Design the shell round the drive end of a driverless forklift, below its cabinet. It is removed for wheel service. x is from the middle, y back from the end face, z from the ground.

- It stands on a floor plate at z = 50, inside that plate's edge (|x| = 468, y = -13), and ends before side panels at y = 439.
- Two 0.7 kg safety scanners sit on upright faces at 45 degrees, centred on (±403, 56). Their leads enter at z = 160.
- The scanners look back along the flanks: behind y = 89 and below z = 140, nothing may stand outside |x| = 436.
- A camera at (0, 24, 94) needs a view 150 wide, from z = 65 to 123.
- The covers' lower edge lies at z = 390 in front (y = 38), 461 at (±434, 145) and 587 at y = 335. Leave a narrow gap.
- Machinery inside reaches y = 54 and |x| = 398. The cabinet's side walls also stand inside, at |x| = 421 to 429 from y = 205 back.
- Other parts are welded to the shell later and carry the fixings: on each side a wall at |x| = 432 to 436, which backs the scanners' groove and is held to the cabinet's side by two M8 screws; on each corner a shelf, from which the scanner hangs on levelling screws; and a plate for the camera.
- 200 a year; no press tools.

Without press tools, a shell like this has to be made of flat facets. I fold it from one blank of 4 mm S235 with 13 bends of 4 mm inside radius, and reliefs where bends meet. One blank keeps both scanner faces in a single piece, so their angle depends on bends and not on welded joints.

The front is flat at y = 0. The corners are cut off at 45 degrees for the scanners, each with a 16 mm hole for the lead. The flanks stand at |x| = 459 but stop at z = 140, and below that the corner ends at |x| = 436, so the beams pass underneath.

Along the top, a sill reaches inward to about 1.5 mm below the covers. Along the flanks it also stops 3.5 to 6.5 mm outside them, so that the shell can slide off forwards. It follows their rising edge and stiffens the shell's rim. Across the front it is 44 mm deep and has no slit: even a 1 mm slit in the middle, stopping 10 mm from the front's top edge, would leave only those 10 mm to stiffen the rim there. The camera looks through a window 160 x 68 mm.

The model, in CadQuery:

```python
"""Skirt."""

import math
import cadquery as cq

FLOOR_Z = 25
FLOOR_T = 25
BASE_Z = FLOOR_Z + FLOOR_T
BULKHEAD_Y = 417
BULKHEAD_T = 20
BOX_Y = BULKHEAD_Y + BULKHEAD_T
CABINET_X, CABINET_T, CABINET_GAP = 421, 8, 3  # skirt and cover clear each side by the gap, and are shimmed at their screws
STRIP_X = CABINET_X + CABINET_T
SKIRT_T, SKIRT_X, SKIRT_FACE, SKIRT_CORNER = 4, 459, 347, 112
SKIRT_KNEE, SKIRT_BROW, SKIRT_HIP, SKIRT_CREASE = 276, (318, 365), 352, (335, 587)
LOW_WINDOW = (80, 60, 128)
GROOVE_X = STRIP_X + CABINET_GAP + SKIRT_T
GROOVE_Z = 140
SCANNER_Z = 160
SKIN_X = 434
SKIN_Y = 38
SKIN_FACE = 327
SKIN_CORNER = 145
UP = (0, 0, 1)
BACK = (0, -1, 0)


def mirrored(half):
    """An outline from its right half."""
    return [*half, *[(-p[0], *p[1:]) for p in reversed(half) if p[0]]]


def on_plane(a, b, c, x, y):
    """The point over (x, y) in the plane through a, b and c."""
    n = (cq.Vector(b) - cq.Vector(a)).cross(cq.Vector(c) - cq.Vector(a))
    return x, y, a[2] - (n.x * (x - a[0]) + n.y * (y - a[1])) / n.z


def other_hand(facet):
    return [(-x, y, z) for x, y, z in facet]


def polygon_face(points):
    return cq.Face.makeFromWires(cq.Wire.makePolygon(points, close=True))


def folded(t, r, outward, base, *flanges):
    """Sheet metal from the facets of its outer skin: the base, whose outer face looks outward, then flanges (parent's
    number, corners), each bent from the edge that it shares with its parent. Other shared edges are open corner seams."""
    rings = [[cq.Vector(p) for p in f] for f in (base, *(f for _, f in flanges))]
    parents = [None, *(k for k, _ in flanges)]
    sides = lambda ring: list(zip(ring, ring[1:] + ring[:1]))
    normal = lambda ring: sum((a.cross(b) for a, b in sides(ring)), cq.Vector()).normalized()
    for k, ring in enumerate(rings):
        if (any(e in sides(rings[parents[k]]) for e in sides(ring)) if k else normal(ring).dot(cq.Vector(outward)) < 0):
            ring.reverse()
    normals, flats, bends = [normal(ring) for ring in rings], [], {}
    for k, ring in enumerate(rings):
        n, lines = normals[k], []
        for i, (a, b) in enumerate(sides(ring)):
            along, back = (b - a).normalized(), 0
            for j in (j for j, other in enumerate(rings) if (b, a) in sides(other)):
                angle, convex = n.getAngle(normals[j]), n.cross(normals[j]).dot(along) > 0
                bent = j == parents[k] or k == parents[j]
                back = (r * bent + t * convex) * math.tan(angle / 2) + (0 if bent else 0.2)
                if bent:
                    bends[k, j] = (i, along, angle, convex)
            lines.append((a + n.cross(along) * back, along))
        flats.append([p + u * ((q - p).cross(v).dot(n) / u.cross(v).dot(n)) for (p, u), (q, v) in zip(lines[-1:] + lines, lines)])
    solids = [cq.Solid.extrudeLinear(polygon_face(flat), n * -t) for flat, n in zip(flats, normals)]
    for k, parent in list(enumerate(parents))[1:]:
        (i, along, angle, convex), n = bends[parent, k], normals[parent]
        (a, b), (d, c) = sides(flats[parent])[i], sides(flats[k])[bends[k, parent][0]]
        reliefs = [0.7 * t * (sum(p in sides(rings[j])[bends[j, m][0]] for j, m in bends) > 2) for p in sides(rings[parent])[i]]  # where bends meet
        a, b = a + along * (max(0, (c - a).dot(along)) + reliefs[0]), b + along * (min(0, (d - b).dot(along)) - reliefs[1])
        start, way = (a - n * (r + t), along) if convex else (a + n * r, along * -1)
        solids.append(cq.Solid.revolve(polygon_face([a, b, b - n * t, a - n * t]), math.degrees(angle), start, start + way))
    return cq.Workplane(obj=solids[0].fuse(*solids[1:], tol=1e-4).clean())


KNEE, HIP, BROW = (SKIRT_FACE, 0, SKIRT_KNEE), (SKIRT_X, SKIRT_CORNER, SKIRT_HIP), (SKIRT_BROW[0], 0, SKIRT_BROW[1])
PEAK, CREASE = on_plane(KNEE, HIP, BROW, SKIRT_X, 140), (SKIRT_X, *SKIRT_CREASE)
SILL_FRONT = (SKIN_FACE - 1, SKIN_Y - 1, 388)
SILL_X = SKIN_X + 3.5  # the skirt slides off past the covers' sides, at SKIN_X
SILL_CORNER = on_plane(BROW, PEAK, SILL_FRONT, SILL_X, SKIN_CORNER)
SILL_END, TAIL = on_plane(PEAK, CREASE, SILL_CORNER, SILL_X, SKIRT_CREASE[0]), (SILL_X + 1, BOX_Y - 5, 648)
GROOVE_Y = GROOVE_X - SKIRT_FACE  # where the groove leaves the corner
# The corners' planes at the scanners, their normals pointing inward
CORNER = cq.Plane(((SKIRT_FACE + SKIRT_X) / 2, SKIRT_CORNER / 2, SCANNER_Z), xDir=UP, normal=(-1, 1, 0))
OTHER_CORNER = cq.Plane((-(SKIRT_FACE + SKIRT_X) / 2, SKIRT_CORNER / 2, SCANNER_Z), xDir=UP, normal=(1, 1, 0))

# One folded blank, with reliefs where its bends meet
foot, hem = (lambda p: (p[0], p[1], BASE_Z)), (lambda p: (p[0], p[1], GROOVE_Z))
mouth = (GROOVE_X, GROOVE_Y)
corner, facet, flank = [foot(KNEE), foot(mouth), hem(mouth), hem(HIP), HIP, KNEE], [KNEE, HIP, PEAK, BROW], [hem(HIP), hem(CREASE), CREASE, PEAK, HIP]
taper, corner_sill, side_sill = [hem(CREASE), hem(TAIL), TAIL, CREASE], [BROW, PEAK, SILL_CORNER, SILL_FRONT], [PEAK, CREASE, SILL_END, SILL_CORNER]
flanges = [(0, mirrored([BROW, SILL_FRONT]))]
for hand in (list, other_hand):
    k = len(flanges) + 1
    flanges += [(0, hand(corner)), (k, hand(facet)), (k, hand(flank)), (k + 2, hand(taper)), (k + 1, hand(corner_sill)), (k + 2, hand(side_sill))]
skirt = folded(SKIRT_T, SKIRT_T, BACK, mirrored([foot(KNEE), KNEE, BROW]), *flanges)

half_width, bottom, top = LOW_WINDOW
skirt = skirt.cut(
    cq.Workplane(origin=(0, -1, bottom)).box(2 * half_width, SKIRT_T + 2, top - bottom, centered=(True, False, False))
)
for face in (CORNER, OTHER_CORNER):
    skirt = skirt.cut(cq.Workplane(face).workplane(offset=-1).circle(16 / 2).extrude(SKIRT_T + 2))

result = skirt
```
